A servo motor's front bearing needs a cover that keeps its outer ring in place and carries the shaft seal against gear grease. Heights are from the flange's face, positive outward.
- The bearing seat is a 47 H7 bore. The ring's front face lies at -2.5 mm. A shim, nominally 0.3 mm, goes between ring and cover, leaving 0.05 mm of play.
- A circlip 24.2 mm across turns with the shaft, up to -1.3 mm.
- The seal is 20 × 35 × 7 mm and runs on a shaft track from 1.5 to 27 mm.
- Four M4 screws on a 65 mm circle, at 45 degrees and every 90, with sealing washers 8.6 mm across.
- The cover lies in a round recess of 96.4 mm.
- 8,000 a year.

One piece has to centre the seal on the bearing's bore and stop the outer ring. I die-cast it in A380 and turn the faces that do this work.

A pilot of 46.98 mm enters the bearing seat and ends at -2.15 mm: 2.5 less the 0.3 mm shim and 0.05 mm of play. Inside the pilot the floor stays as cast at -0.5 mm, 0.8 mm clear of the turning circlip.

The seal sits in a 41 mm boss with a 3 mm wall, from 3.5 to 10.5 mm above the face, well within its track. It rests on a ledge around a 30 mm bore.

The plate is 4.5 mm thick and 80 mm across, which leaves about 3 mm outside the washers for a bead of sealant. Four ejector marks lie between the screws, sunk 0.2 mm.

The part in CadQuery (millimetres):

```python
"""Front cap."""

from math import cos, radians, sin, tan
import cadquery as cq

STOCK = 0.5  # machining stock on the die castings
LEAD_IN = 0.5
NOSE_R = 0.4  # inside corners of turned faces
SLIP = 0.02  # off the shaft in a locating fit
INNER_DRAFT = 3
CLEAR_D = {3: 3.4, 4: 4.5, 5: 5.5}
FACE_SCREW_PCD = 65
EDGE_BREAK = 0.5
FRONT_SEAT_L = 16.5
CAP_D, CAP_T, CAP_BOSS_D, CAP_H = 80, 4.5, 41, 10.5
EJECTOR_D, EJECTOR_PCD, EJECTOR_DEPTH = 7, 55, 0.2
SEAL_D, SEAL_W = 35, 7  # rotary shaft seal DIN 3760, 20 x 35 x 7
CAP_BORE, CAP_PILOT_BORE = 30, 41
FRONT_BEARING = (20, 47, 14)  # 6204 with two shields (ZZ): bore, outside, width
SHIM_T = 0.3
END_PLAY = 0.05
CAP_PILOT_L = FRONT_SEAT_L - FRONT_BEARING[2] - SHIM_T - END_PLAY


def lean(height, angle):
    """How far a drafted wall leans over its height."""
    return height * tan(radians(angle))


def polar(radius, angle):
    return radius * cos(radians(angle)), radius * sin(radians(angle))


def circle_of(diameter, count, first=0):
    """Evenly spaced points on a pitch circle."""
    return [polar(diameter / 2, first + k * 360 / count) for k in range(count)]


def outline(corners):
    """A closed sketch through corners; a third number rounds that corner."""
    points = [corner[:2] for corner in corners]
    sketch = cq.Sketch().polygon([*points, points[0]])
    for corner in corners:
        if len(corner) > 2:
            nearest = cq.selectors.NearestToPointSelector((*corner[:2], 0))
            sketch = sketch.vertices(nearest).fillet(corner[2]).reset()
    return sketch


def turned(corners):
    """The outline, in radius and height, revolved about Z."""
    return cq.Workplane("XZ").placeSketch(outline(corners)).revolve(360, (0, 0, 0), (0, 1, 0))


FACE_SCREW_POINTS = circle_of(FACE_SCREW_PCD, 4, 45)
CAP_PILOT_R = (FRONT_BEARING[1] - SLIP) / 2
CAP_BACK = [(CAP_PILOT_R - LEAD_IN, -CAP_PILOT_L), (CAP_PILOT_R, -CAP_PILOT_L + LEAD_IN), (CAP_PILOT_R, 0, NOSE_R), (CAP_D / 2 + 1, 0)]
CAP_BOSS_EDGE = [(CAP_BOSS_D / 2 - EDGE_BREAK, CAP_H), (CAP_BOSS_D / 2 + EDGE_BREAK, CAP_H - 2 * EDGE_BREAK)]
CAP_SEAL_SEAT = [(SEAL_D / 2 + LEAD_IN, CAP_H), (SEAL_D / 2, CAP_H - 1), (SEAL_D / 2, CAP_H - SEAL_W, NOSE_R), (CAP_BORE / 2 - 1, CAP_H - SEAL_W)]


def cap_casting():
    top, pilot, ledge = CAP_H + STOCK, -CAP_PILOT_L - STOCK, CAP_H - SEAL_W + STOCK
    body = turned([(CAP_BORE / 2, -STOCK), (CAP_PILOT_BORE / 2 - 0.35, -STOCK, 0.8), (CAP_PILOT_BORE / 2, pilot), (CAP_PILOT_R + STOCK, pilot), (CAP_PILOT_R + STOCK + 0.2, -STOCK, 0.8),
                   (CAP_D / 2, -STOCK), (CAP_D / 2 - lean(CAP_T, INNER_DRAFT), CAP_T, 0.5), (CAP_BOSS_D / 2 + lean(6, INNER_DRAFT), CAP_T, 1), (CAP_BOSS_D / 2, top),
                   (SEAL_D / 2 - 0.3, top), (SEAL_D / 2 - 0.8, ledge, 0.8), (CAP_BORE / 2 + 0.4, ledge)])
    ejectors = (
        cq.Workplane("XY", origin=(0, 0, CAP_T))
        .pushPoints(circle_of(EJECTOR_PCD, 4))
        .circle(EJECTOR_D / 2)
        .extrude(-EJECTOR_DEPTH)
    )
    cone = cq.Solid.makeCone(CLEAR_D[4] / 2 + 0.3, CLEAR_D[4] / 2 - 0.05, CAP_T + STOCK)
    screw_holes = (
        cq.Workplane("XY", origin=(0, 0, -STOCK))
        .pushPoints(FACE_SCREW_POINTS)
        .eachpoint(lambda loc: cone.moved(loc), True)
    )
    return body.cut(ejectors).cut(screw_holes)


cap = (
    cap_casting()
    .cut(turned([(0, -CAP_H), (0, -CAP_PILOT_L), *CAP_BACK, (CAP_BACK[-1][0], -CAP_H)]))
    .cut(turned([(CAP_BOSS_EDGE[1][0], CAP_H + 2), *CAP_BOSS_EDGE[::-1], *CAP_SEAL_SEAT, (CAP_SEAL_SEAT[-1][0], CAP_H + 2)]))
)

result = cap
```
